Technicians pull a hot fan module from its rack by this piece, with up to 150 N. It stands on the module's rear plate, 1.2 mm steel, which has two countersunk holes 55.8 mm apart on a horizontal line. Screws of 3 mm come through them from inside and stand 6.8 mm out of the plate.

A latch tab, 20 mm wide, sticks out below, its top 19.5 mm under that line. The same hand lifts the tab by 7 mm toward the handle, so leave room for a finger between them. Exhaust air up to 70 °C blows past, so block as little of it as you can. Nothing may stand more than 28 mm off the plate. Plastics must be V-0. Yearly need: 60,000.

A bow with two feet leaves the air free between them. It is injection moulded in PC-ABS V0 and stands 25 mm off the plate. The opening is 48.8 mm wide and 18 mm deep, room for two or three fingers.

The bar is 7 mm deep in the direction of pull and 9 mm high, cored from above and below to an I-section with 2 mm walls. That keeps the wall even. With 150 N at mid-span, and the feet taken as free to turn, the stress is 150 x 55.8 / 4 / 69 mm³ = 30 MPa. On the holes as the brief places them, the underside would stay 15 mm above the resting tab, which leaves 8 mm when the tab is up. That is too little: a finger needs about 18 mm, so the tab would pinch it against the bar. The rear plate's designer is therefore asked to move both holes up by 10 mm. The handle goes up with them, its shape unchanged, and 15 + 10 - 7 leaves 18 mm.

The feet are solid for 11 mm, with pilot holes 2.5 mm wide and 7.5 mm deep for the screws. The mould parts through the web, and a slide forms the feet and their holes.

The part in CadQuery (millimetres):

```python
"""Handle. A D-handle of I-section; its feet stand on y = 0."""

import cadquery as cq

HEX = 5
PLATE = 1.2
REAR_PITCH = HEX + PLATE
HANDLE_SPAN, HANDLE_OUT, HANDLE_BAR, HANDLE_HIGH, HANDLE_R = 9 * REAR_PITCH, 25, 7, 9, 10
HANDLE_WALL, HANDLE_FOOT, PILOT, PILOT_DEEP = 2, 11, 2.5, 7.5
RIB_DRAFT = 2
ROOT_R = 0.6

wide = HANDLE_SPAN + HANDLE_BAR


def rounded(inset):
    return (
        cq.Sketch()
        .rect(wide - 2 * inset, 2 * (HANDLE_OUT - inset))
        .vertices()
        .fillet(HANDLE_R - inset)
    )


# half the height of the bar, drafted on both sides
opening = cq.Workplane("XY").placeSketch(rounded(HANDLE_BAR)).extrude(HANDLE_HIGH / 2, taper=-1)
handle = (
    cq.Workplane("XY")
    .placeSketch(rounded(0))
    .extrude(HANDLE_HIGH / 2, taper=1)
    .cut(opening)
    .intersect(
        cq.Workplane("XY").box(2 * wide, 2 * HANDLE_OUT, 2 * HANDLE_HIGH, centered=(True, False, True))
    )
)
handle = handle.faces(">Z").edges("not <Y").fillet(HANDLE_WALL / 2)

# the groove between the ribs, closed above the feet
x0, y0, r0 = (size - HANDLE_WALL for size in (wide / 2, HANDLE_OUT, HANDLE_R))
x1, y1, r1 = (size - (HANDLE_BAR - HANDLE_WALL) for size in (wide / 2, HANDLE_OUT, HANDLE_R))
groove = (
    cq.Workplane("XY", origin=(0, 0, HANDLE_HIGH / 2))
    .moveTo(x0, HANDLE_FOOT)
    .lineTo(x0, y0 - r0)
    .tangentArcPoint((-r0, r0))
    .lineTo(r0 - x0, y0)
    .tangentArcPoint((-r0, -r0))
    .lineTo(-x0, HANDLE_FOOT)
    .lineTo(-x1, HANDLE_FOOT)
    .lineTo(-x1, y1 - r1)
    .tangentArcPoint((r1, r1))
    .lineTo(x1 - r1, y1)
    .tangentArcPoint((r1, -r1))
    .lineTo(x1, HANDLE_FOOT)
    .close()
    .extrude(-(HANDLE_HIGH - HANDLE_WALL) / 2, taper=RIB_DRAFT)
)
floor = HANDLE_WALL / 2
handle = (
    handle.cut(groove)
    .edges(cq.selectors.BoxSelector((-wide, 0, floor - 0.1), (wide, 2 * HANDLE_OUT, floor + 0.1)))
    .fillet(ROOT_R)
)

handle = handle.mirror("XY", union=True)
pilots = (
    cq.Workplane("XZ")
    .rarray(HANDLE_SPAN, 1, 2, 1)
    .circle(PILOT / 2)
    .extrude(-PILOT_DEEP)
)

result = handle.cut(pilots)
```
